In a model beam engine, a small joint piece connects the top of the piston rod to two swinging links. Dimensions are from the axis of its pin.

- Pin: 5.96 mm across, turning in this piece. The links are clamped on the pin with their inner faces 9.2 mm apart and swing up to 2.9° either way.
- Piston rod: comes from below with an M4 thread 8.5 mm long. Its tip is nominally 8.5 mm below the axis. The height must be adjustable, to share out the piston's end clearance, and lockable.
- At the lowest point of the stroke the gland's top is 17.8 mm below the axis.
- Load: 101 N push and pull at up to 200 rpm; 203 N, static, at the proof test.
- Oiled from above with an oil can.
- 100 engines a year, one in each.

The piece is an eye on a threaded shank, milled from free-cutting steel bar. It is 9 mm thick, which leaves 0.1 mm beside each link. The eye is 11 mm across with a 6 mm bore, so its walls are 2.5 mm: at proof, 203 N over two sections of 2.5 × 9 mm is 4.5 MPa. Pressure on the pin is then 203 / (6 × 9) = 3.8 MPa.

The shank is 8 mm wide and ends 13 mm below the axis. The rod's thread enters it by 4.5 mm. The tapped depth is 6.6 mm, so the rod can still be screwed about 2 mm further in. A thin M4 nut, 2 mm high, locks it from below, and the two together reach 15 mm, short of the gland at 17.8 mm.

A 1.5 mm oil hole with a 3.5 mm cup opens at the top of the eye, where the can reaches it.

CAD program (CadQuery, mm):

```python
"""Crosshead."""

from math import sqrt
import cadquery as cq

PITCH = {2: 0.4, 2.5: 0.45, 3: 0.5, 4: 0.7, 5: 0.8, 6: 0.75}  # M6 is the fine pipe thread
OIL_D = 1.5
OIL_CUP = 3.5
CORNER = 2.5
EYE_T = 9
PIN_D = 6
HEAD_TAP = 6.6
CROSSHEAD_D, CROSSHEAD_W, CROSSHEAD_L = 11, 8, 13


def tapped(body, plane, d, depth):
    """A blind thread, drilled two pitches deeper."""
    return (
        body.copyWorkplane(plane)
        .hole(d, depth)
        .copyWorkplane(plane)
        .hole(d - PITCH[d], depth + 2 * PITCH[d])
    )


def oil_hole(body, reach):
    """A cupped hole from the outside, at reach from the axis, into the bore."""
    plane = cq.Workplane("ZX", origin=(0, reach, 0))
    return body.copyWorkplane(plane).cskHole(OIL_D, OIL_CUP, 90, depth=reach)


eye = CROSSHEAD_D
width = CROSSHEAD_W
length = CROSSHEAD_L
thickness = EYE_T
bore = PIN_D
thread = 4

# The corner arcs touch the shank's sides and the eye
corner = 2 * CORNER
corner_x = width / 2 + corner
corner_y = -sqrt((eye / 2 + corner) ** 2 - corner_x**2)
share = (eye / 2) / (eye / 2 + corner)
touch_x, touch_y = corner_x * share, corner_y * share

head = (
    cq.Workplane("XY")
    .moveTo(-width / 2, -length)
    .lineTo(width / 2, -length)
    .lineTo(width / 2, corner_y)
    .tangentArcPoint((touch_x, touch_y), relative=False)
    .threePointArc((0, eye / 2), (-touch_x, touch_y))
    .tangentArcPoint((-width / 2, corner_y), relative=False)
    .close()
    .extrude(thickness / 2, both=True)
    .faces(">Z")
    .workplane(origin=(0, 0, 0))
    .hole(bore)
)
head = oil_hole(head, eye / 2)
head = tapped(head, cq.Workplane("XZ", origin=(0, -length, 0)), thread, HEAD_TAP)

result = head
```
